This cap closes one end of a hollow vacuum gripper bar and lets the ejector's exhaust out. Datum: middle of the bar's underside, at its end face.
- Bar end: 130 x 50 mm, M5 threads at ±59.5, heights 7 and 37; 4.1 mm dowel holes at ±20.5, height 6.5.
- The bar's chamber reaches out to ±53.5 and up to height 38.5, or 47 within ±32. T-slots 9 mm deep and 21 mm wide inside run along the bar: one in each side at height 22, two in the top at ±45.5.
- A 2 mm rubber gasket round the chamber is squeezed to 1.5 mm.
- The pad below runs 20 mm past the bar and is stuck to the cap.
- Exhaust duct: 60 x 20 mm, centred at height 21.5, projecting 4.7 mm. Its 6 mm sponge gasket is squeezed to 4.2 mm. Flow is 1,560 Nl/min.
- Blow-off: G1/4 from above, 5 bar, at most 200 Nl/min into the chamber.
- Two G1/8 gauge ports on top read the chamber. Their plugs' heads, 14 mm wide and 4 mm high with the sealing ring, stay below the top.
- Two 4 mm channels in the bar, at ±48, height 6.3, must join the chamber.
- 300 a year.

The cap seals, locates and carries ports on three sides, so I mill it from 6061-T6 bar, 20 mm thick to match the pad, and anodise it.

A 1.5 mm recess takes the gasket, so the metal faces meet. The duct's seat is 61.6 x 21 mm and 8.9 mm deep: 4.7 for the duct and 4.2 for its gasket. A 1.5 mm chamfer leads the duct in.

Behind it a 54 x 14 mm plenum opens into seven slots of 6.5 x 20 mm. At 26 l/s through 750 mm² the air moves at 35 m/s.

A 2 mm orifice holds the blow-off to about 180 Nl/min. The G1/4 hole ends flat, 1.2 mm above the duct's seat; a drill's point, 3.5 mm long, would break through.

The gauge bores run down to the bar's two channels, and a 4 mm vent joins each to the chamber. Plugs sit in 5 mm recesses, screw heads in 7 mm notches.

The part in build123d (millimetres):

```python
"""Exhaust cap."""

import math
from build123d import *

LENGTH, WIDTH, HEIGHT = 640, 130, 50
CAP_T = 20
BODY_L = LENGTH - 2 * CAP_T
SHOULDER_Z, SHOULDER_R, TOP_R = 30, 42, 1.5  # the side wall curves in above this height
SLOT_INNER = 21
SLOT_DEPTH = 9
TOP_SLOT_Y = 45.5
DIE_R = 0.4  # least corner of the extrusion die
RIB_PITCH = 20.5
RELEASE_D = 4  # air channels in the bar's floor, which join the gauge ports of the cap at its other end to this end of the chamber
RELEASE_AT = [(side * 48, 6.3) for side in (-1, 1)]
DRILL_POINT = 118
POINT = 0.5 / math.tan(math.radians(DRILL_POINT / 2))  # length of a drill's point for each mm of diameter
G1_8 = (9.728, 0.907, 8.8, 10, 40)  # ISO 228 G1/8, for a gauge or vacuum switch
G1_4 = (13.16, 1.337, 11.8, 14.7, 16.8)  # ISO 1179-1 G1/4, for the robot's hoses: 12 of full thread and the lead of a bottoming tap
M5_CLEAR = 5.5
LEAD_IN = 0.4
SCREW_Y, SCREW_ZS = 59.5, (7, 37)
CAP_SCREWS = [(side * SCREW_Y, z) for side in (-1, 1) for z in SCREW_ZS]
NOTCH_W, NOTCH_DEPTH = 10, 7
PLUG_RECESS = 5
PORT_X = -CAP_T / 2
GASKET_SEAT = 1.5
GASKET_RIM, SCREW_LAND, SEAT_R = 1, 4, 2.6  # metal that stays round the recess
DOWEL_L = 12
DOWEL_PRESS = 3.98
DOWEL_DRILL = 3.8
DOWEL_HOLE_DEPTH = 7
BODY_DOWELS = [(side * RIB_PITCH, 6.5) for side in (-1, 1)]  # in the ends of the two plain ribs
VENTS = [(side * TOP_SLOT_Y, 22) for side in (-1, 1)]  # from the exhaust cap's gauge ports into the chamber
ORIFICE_D, ORIFICE_Z = 2, 37  # holds blow-off air at 5 bar to 180 Nl/min, and the chamber to 0.1 bar
PLENUM_W, PLENUM_H, PLENUM_DEPTH = 54, 14, 16
GRILLE_SLOTS, GRILLE_PITCH, GRILLE_W, GRILLE_H, GRILLE_DEPTH = 7, 8, 6.5, 20, 8  # 850 mm2
AXIS_Z = 21.5
BLOCK_L = 138
DUCT_L = 464
DUCT_R = 3
DUCT_SEAT_W, DUCT_SEAT_H, DUCT_LEAD_IN = 61.6, 21, 1.5
DUCT_GASKET_SQUEEZED = 4.2
BLOCK_X = -BODY_L / 2 - GASKET_SEAT
DUCT_FROM = BLOCK_L + DUCT_GASKET_SQUEEZED
DUCT_TO = DUCT_FROM + DUCT_L
DUCT_SEAT = BLOCK_X + DUCT_TO + DUCT_GASKET_SQUEEZED - BODY_L / 2
UP = (Align.CENTER, Align.CENTER, Align.MIN)


class DrilledHole(BasePartObject):
    """A blind hole down -Z that ends in the drill's point; top: (diameter, depth) of its tapped or reamed part."""

    def __init__(self, d, depth, top=None, lead_in=0, point=POINT):
        mouth = (top[0] if top else d) / 2
        rim = [(mouth + lead_in, 0), (mouth, -lead_in)] if lead_in else [(mouth, 0)]
        step = [(mouth, -top[1]), (d / 2, -top[1])] if top else []
        corners = [(0, 0), *rim, *step, (d / 2, -depth), (0, -depth - d * point)]
        section = Face(Wire.make_polygon([(r, 0, z) for r, z in corners]))
        super().__init__(Solid.revolve(section, 360, Axis.Z), mode=Mode.SUBTRACT)


class TappedHole(DrilledHole):
    def __init__(self, thread, point=POINT):
        major, _, core, length, depth = thread
        super().__init__(core, depth, (major, length), point=point)


def facing(way, x=0):
    """A plane across the bar at x, drawn in Y and Z, that looks toward +X or -X. Looking toward -X, Y is mirrored."""
    return Plane((x, 0, 0), x_dir=(0, way, 0), z_dir=(way, 0, 0))


def rounded(corners):
    """A sketch through corners (u, v, radius), anticlockwise."""
    with BuildSketch() as shape:
        Polygon(*[c[:2] for c in corners], align=None)
        for radius in sorted({c[2] for c in corners} - {0}):
            spots = [Vector(u, v) for u, v, r in corners if r == radius]
            fillet([v for v in shape.vertices() if any((Vector(v) - s).length < 1e-6 for s in spots)], radius)
    return shape.sketch


def mirrored(half):
    return half + [(-u, v, r) for u, v, r in reversed(half)]


def bar_outline():
    """The outline that body and caps share."""
    top_y = WIDTH / 2 - SHOULDER_R + math.sqrt(SHOULDER_R**2 - (HEIGHT - SHOULDER_Z) ** 2)
    with BuildSketch() as outline:
        with BuildLine():
            Polyline((-WIDTH / 2, SHOULDER_Z), (-WIDTH / 2, 0), (WIDTH / 2, 0), (WIDTH / 2, SHOULDER_Z))
            RadiusArc((WIDTH / 2, SHOULDER_Z), (top_y, HEIGHT), -SHOULDER_R)
            Line((top_y, HEIGHT), (-top_y, HEIGHT))
            RadiusArc((-top_y, HEIGHT), (-WIDTH / 2, SHOULDER_Z), -SHOULDER_R)
        make_face()
        fillet(outline.vertices().group_by(Axis.Y)[-1], TOP_R)
        fillet(outline.vertices().group_by(Axis.Y)[0], DIE_R)
    return outline.sketch


def gasket_seat(inset=0):
    """The recess in a cap. It passes inside the screws and reaches just into the side slots."""
    neck, tab, roof = SCREW_Y - SCREW_LAND - inset, SCREW_Y - inset, TOP_SLOT_Y - SLOT_INNER / 2 - GASKET_RIM - inset
    low, high = SCREW_ZS[0] + SCREW_LAND + inset, SCREW_ZS[1] - SCREW_LAND - inset
    shelf, rim = HEIGHT - SLOT_DEPTH - inset, GASKET_RIM + inset
    out, nook = SEAT_R - inset, 1 + inset
    return rounded(mirrored([(neck, rim, out), (neck, low, nook), (tab, low, out), (tab, high, out), (neck, high, nook),
                             (neck, shelf, out), (roof, shelf, nook), (roof, HEIGHT - rim, out)]))


def notch_outline():
    """The four pockets for the screw heads, open to the sides."""
    with BuildSketch() as notches:
        for y, z in CAP_SCREWS:
            with Locations((y + math.copysign(NOTCH_W / 2, y), z)):
                SlotCenterToCenter(NOTCH_W, NOTCH_W)
    return notches.sketch


def cap_blank():
    """What both caps have. The inner face is X = 0, the outer face X = -CAP_T."""
    with BuildPart() as cap:
        extrude(Plane.YZ * bar_outline(), amount=CAP_T, dir=(-1, 0, 0))
        extrude(Plane.YZ * gasket_seat(), amount=GASKET_SEAT, dir=(-1, 0, 0), mode=Mode.SUBTRACT)
        extrude(Plane.YZ.offset(-CAP_T) * notch_outline(), amount=NOTCH_DEPTH, dir=(1, 0, 0), mode=Mode.SUBTRACT)
        with Locations(facing(1)), Locations(CAP_SCREWS):
            Hole(M5_CLEAR / 2, CAP_T)
        with Locations(facing(1, -GASKET_SEAT)), Locations(BODY_DOWELS):
            DrilledHole(DOWEL_DRILL, DOWEL_HOLE_DEPTH, (DOWEL_PRESS, DOWEL_L / 2), LEAD_IN)
        with Locations([(PORT_X, side * TOP_SLOT_Y, HEIGHT - PLUG_RECESS) for side in (-1, 1)]):
            Box(CAP_T, SLOT_INNER, PLUG_RECESS, align=UP, mode=Mode.SUBTRACT)
            TappedHole(G1_8)
        with Locations(facing(1)), Locations(RELEASE_AT):
            DrilledHole(RELEASE_D, -PORT_X)
        with Locations((PORT_X, 0, HEIGHT)):
            TappedHole(G1_4, point=0)
    return cap.part


with BuildPart() as cap:
    add(cap_blank())
    with BuildSketch(facing(1)):
        with Locations((0, AXIS_Z)):
            RectangleRounded(DUCT_SEAT_W, DUCT_SEAT_H, DUCT_R)
    extrude(amount=-DUCT_SEAT, mode=Mode.SUBTRACT)
    recess_floor = cap.faces().filter_by(Axis.X).filter_by_position(Axis.X, -GASKET_SEAT - 0.01, -GASKET_SEAT + 0.01)[0]
    chamfer(recess_floor.inner_wires().sort_by(SortBy.LENGTH)[-1].edges(), DUCT_LEAD_IN)
    with BuildSketch(facing(1)):
        with Locations((0, AXIS_Z)):
            RectangleRounded(PLENUM_W, PLENUM_H, SEAT_R)
    extrude(amount=-PLENUM_DEPTH, mode=Mode.SUBTRACT)
    with BuildSketch(facing(-1, -CAP_T)):
        with Locations((0, AXIS_Z)), GridLocations(GRILLE_PITCH, 0, GRILLE_SLOTS, 1):
            SlotOverall(GRILLE_H, GRILLE_W, rotation=90)
    extrude(amount=-GRILLE_DEPTH, mode=Mode.SUBTRACT)
    with Locations(facing(1)):
        with Locations(VENTS):
            DrilledHole(RELEASE_D, -PORT_X)
        with Locations((0, ORIFICE_Z)):
            DrilledHole(ORIFICE_D, -PORT_X)

result = cap.part
```
